The collar links a motor's flyweights to its start switch. It turns with the shaft, and at low speed it presses a fixed bronze leaf, which keeps the contacts shut. At about 2,250 r/min the weights pull it 4 mm rearward, to a stop.

Measure rearward from the leaf. The leaf is a ring round the shaft with a 54 mm hole. The shaft is 31 mm thick. Two opposite fingers, 4 mm round and 18 mm wide, lie 10.7 mm back and 25.5 mm from the axis; they move out to 26.9 mm as they pull. Behind them, the resting weights need a cylinder of 22.2 mm radius. The carrier's web, at 30.7 mm, is the stop.

A coil spring, 40 mm outside and 35.6 mm inside, stands on that web. It gives 38 N at 26 mm length. Near 3,000 r/min each finger pulls with 60 N.

It runs dry in a warm, closed motor, next to live contacts. 20,000 a year.

Because the collar rubs on a live leaf at every start and slides dry on the shaft, I make it of glass-filled nylon, which insulates and needs no oil. It is injection-moulded: the mould's halves form the groove, and two slides form the hollow ends.

The nose is a 62 mm flange, so it overlaps the leaf's ring by 4 mm. The groove is 4.4 mm wide for the 4 mm fingers. Its rear flange takes their pull at 4.7 mm from its root: 6 x 60 x 4.7 / (18 x 2.04²) = 23 MPa, low for this nylon. Ribs beside the fingers make the collar turn with the shaft; otherwise the leaf's drag could hold it back.

The spring sits in a ring-shaped pocket whose floor is 4.7 mm behind the leaf, which gives the 26 mm length. Inside the pocket, a 15 mm long bore guides the collar without binding; its play is 0.4 mm at the front and, with the mould's draft, 0.7 mm at the rear. The skirt ends 4 mm short of the carrier's web, which sets the stroke.

The part in OpenSCAD (millimetres):

```openscad
// Governor collar. X runs rearward along the shaft's axis; the leaf is at x = COLLAR_X = 34.8, not at 0.

$fn = 144;

BEARING_W = 15;
FRONT_BEARING = 10;
RETAINER_T = 2;
END_PLAY = 0.1;
BOSS_X = FRONT_BEARING + BEARING_W + END_PLAY;
GOVERNOR_D = 31;
SWITCH_X = BOSS_X + RETAINER_T;
SWITCH_T = 3;
SWITCH_HOLE = 54;
LEAF_T = 0.6;
LEAF_FALL = 2;
CONTACT_Y = 43;
CONTACT_H = 1;
LEAF_RISE = LEAF_T + 2 * CONTACT_H;
LEAF_CROWN = LEAF_RISE + CONTACT_Y * tan(LEAF_FALL);
PIVOT_X = 45.5;
FINGER_R = 2;
STROKE = 4;
WEIGHT_W = 18;
CARRIER_X = 65.5;
COLLAR_X = SWITCH_X + SWITCH_T + LEAF_CROWN + LEAF_T;
COLLAR_R = 22.2;
COLLAR_WALL = 1.8;
GROOVE_R = 27.8;
SPRING_X = 39.5;
FORK = WEIGHT_W + 0.6;
COLLAR_FILLET = 0.9;
SEAT_FILLET = 0.6;
ARC_STEPS = 12;

function unit(v) = v / norm(v);

// The arc of radius r that rounds corner p between its neighbours a and b.
function corner(a, p, b, r) =
    let (
        u = unit(a - p),
        v = unit(b - p),
        half = acos(u * v) / 2,
        centre = p + unit(u + v) * r / sin(half),
        start = p + u * r / tan(half) - centre,
        from = atan2(start[1], start[0]),
        sweep = (180 - 2 * half) * sign(cross(-u, v))
    )
    [for (i = [0 : ARC_STEPS])
        centre + r * [cos(from + sweep * i / ARC_STEPS), sin(from + sweep * i / ARC_STEPS)]];

function xy(p) = [p[0], p[1]];

// The points of a polygon; a third number rounds that corner.
function outline(points) =
    let (n = len(points))
    [for (i = [0 : n - 1])
        let (p = points[i])
        each len(p) > 2
            ? corner(xy(points[(i + n - 1) % n]), xy(p), xy(points[(i + 1) % n]), p[2])
            : [p]];

// A body of revolution about the X axis from (x, r) points.
module turned(points) {
    rotate([0, 90, 0])
        rotate_extrude()
            polygon([for (p = outline(points)) [p[1], p[0]]]);
}

module rod(d, x0, x1) {
    translate([x0, 0, 0])
        rotate([0, 90, 0])
            cylinder(d = d, h = x1 - x0);
}

// (x, r) of the collar's outside from nose to skirt, and of its two hollows.
bore = GOVERNOR_D / 2 + 0.2;
front = PIVOT_X - FINGER_R - 0.4;
rear = PIVOT_X + FINGER_R;
tail = CARRIER_X - STROKE;

function flange(x, r) = [
    [x - 0.12, COLLAR_R, COLLAR_FILLET],
    [x + 0.12, r],
    [x + COLLAR_WALL - 0.12, r],
    [x + COLLAR_WALL + 0.12, COLLAR_R, COLLAR_FILLET]
];

outside = concat(
    [
        [COLLAR_X, SWITCH_HOLE / 2 + 4],
        [COLLAR_X + 1.5, SWITCH_HOLE / 2 + 4],
        [COLLAR_X + COLLAR_WALL + 0.1, COLLAR_R, COLLAR_FILLET]
    ],
    flange(front - COLLAR_WALL, GROOVE_R),
    flange(rear, GROOVE_R),
    [[tail, COLLAR_R]]
);
seat = [
    [tail, COLLAR_R - 1.5],
    [SPRING_X, COLLAR_R - COLLAR_WALL, SEAT_FILLET],
    [SPRING_X, bore + 1.7, SEAT_FILLET],
    [SPRING_X + 13, bore + 1.5],
    [SPRING_X + 13, bore + 0.16]
];
nose = [
    [SPRING_X - 2, bore],
    [SPRING_X - 2, COLLAR_R - 2, COLLAR_FILLET],
    [COLLAR_X, COLLAR_R - 1.9, 1.5]
];

union() {
    turned(concat(outside, seat, nose));

    // ribs beside the fingers, which turn the collar with the shaft
    difference() {
        for (y = [FORK / 2, -FORK / 2 - 1.2])
            translate([PIVOT_X - FINGER_R - 1, y, -(GROOVE_R - 2.2)])
                cube([2 * FINGER_R + 2, 1.2, 2 * (GROOVE_R - 2.2)]);
        rod(2 * COLLAR_R - 1, COLLAR_X, CARRIER_X);
    }
}
```
